- Joins a plate full of tube connectors to an upright slide and its lead screw.
- Datum: the middle of this part's seat on the connector plate's rear face. It lies 15 mm above the plate's lower edge and, seen from the front, 28.5 mm to the left of the plate's middle.
- Slide: two runners, 40 mm to each side, with faces 33 mm behind the datum. Each has four M3 threads, 15 mm across by 10 mm high and 3 mm deep.
- Lead nut: 10 mm body, upright, on the centre line and 33 mm behind. Its flange lies below and has two M3 screws, 16 mm apart.
- Carriage plate: 43 mm behind, must not be touched.
- End stops above and below: 87 mm apart. Travel is 57 mm.
- The connector plate is 5 mm thick and must return to the same place after removal.
- Load: 18 N of weight along the slide, and 180 N if the motor stalls.
- 60 a year.

Travel and stops fix the height: 87 - 57 = 30 mm. Runners and connector plate fix the depth at 33 mm. What remains is a solid block, milled from aluminium 6061-T6 with the nut's seat upright.

It is 110 mm wide, so both runners are fully covered. The lead screw's axis lies in the plane of the runners' faces, and a hump 44 mm wide and 8 mm deep wraps the nut's 10.1 mm bore there. It leaves 3 mm of metal behind the bore and 2 mm of air to the carriage.

The runners' screws pass through the whole block from the front. Counterbores 5.5 mm deep let an M3 x 30 screw reach 2.5 mm into the 3 mm threads.

In front, two M5 threads hold the connector plate. Two 4 mm dowels in 3.98 mm holes, 42 mm apart, bring it back to its place.

CAD program (CadQuery, mm):

```python
"""Lift block, lying on its back with the datum as origin: UP (z) faces the connector plate, y runs up the slide, and FORWARD faces down it.

PORT_DEPTH, CARRIAGE_DEPTH and LIFT_SCREW_DEPTH count from 20 mm in front of the datum.
"""

import cadquery as cq

SIDES = (1, -1)
PORT_DEPTH = 15
PORT_T = 5
CARRIAGE_HALF = 55
CARRIAGE_DEPTH = 63
LIFT_H = 30
LIFT_RAIL_X = 40
LIFT_SCREW_DEPTH = 53
LIFT_FIXINGS = [(-21, -8), (21, -8)]
LIFT_DOWELS = [(-21, 8), (21, 8)]
MGN9 = dict(high=10, holes=(10, 15))
NUT_D = 10
NUT_HOLES = 16
LIFT_SUNK = 5.5
DOWEL = (4, 24)
PITCH = {3: 0.5, 4: 0.7, 5: 0.8, 6: 1, 8: 1.25, 10: 1.5, 12: 1.75}
CLEARANCE = {3: 3.4, 4: 4.5, 5: 5.5, 6: 6.6, 8: 9, 10: 11}
COUNTERBORE = {3: 6.5, 4: 8, 5: 10}
PRESS = 0.02  # by this the dowels' holes are tight
DOWEL_HOLE = DOWEL[0] - PRESS


def corners_of(width, height, x=0, y=0):
    return [(x + i * width / 2, y + j * height / 2) for i in SIDES for j in SIDES]


def pair(x, y):
    return [(x, y), (-x, y)]


def tapped(body, plane, points, size, depth):
    """Blind threads, drilled three pitches deeper."""
    pitch = PITCH[size]
    return (
        body.copyWorkplane(plane)
        .pushPoints(points)
        .hole(size, depth)
        .copyWorkplane(plane)
        .pushPoints(points)
        .hole(round(size - pitch, 1), depth + 3 * pitch)
    )


LIFT_T = CARRIAGE_DEPTH - MGN9["high"] - PORT_DEPTH - PORT_T
LIFT_DOWEL_DEPTH = DOWEL[1] - PORT_T + 1
LIFT_RUNNER_SCREWS = [point for side in SIDES for point in corners_of(*MGN9["holes"][::-1], side * LIFT_RAIL_X)]
LIFT_AXIS = PORT_DEPTH + PORT_T - LIFT_SCREW_DEPTH


def make_lift_block():
    top = cq.Workplane("XY")
    seat = cq.Workplane("XZ", origin=(0, -LIFT_H / 2, LIFT_AXIS))
    half = [(22, LIFT_AXIS - 8), (22, -LIFT_T), (CARRIAGE_HALF, -LIFT_T), (CARRIAGE_HALF, 0)]

    block = (
        cq.Workplane("XZ")
        .polyline(half + [(-x, z) for x, z in half[::-1]])
        .close()
        .extrude(LIFT_H / 2, both=True)
        .edges("|Y and (not (<X or >X or <Z))")
        .fillet(5)
        .edges("|Y and <Z")
        .fillet(2)
        .edges("|Y and (<X or >X)")
        .fillet(1)
    )
    block = block.copyWorkplane(seat).pushPoints([(0, 0)]).hole(NUT_D + 0.1)
    block = tapped(block, seat, pair(NUT_HOLES / 2, 0), 3, 8)
    block = (
        block.copyWorkplane(top)
        .pushPoints(LIFT_RUNNER_SCREWS)
        .cboreHole(CLEARANCE[3], COUNTERBORE[3], LIFT_SUNK)
    )
    block = tapped(block, top, LIFT_FIXINGS, 5, 11)
    return block.copyWorkplane(top).pushPoints(LIFT_DOWELS).hole(DOWEL_HOLE, LIFT_DOWEL_DEPTH)


result = make_lift_block()
```
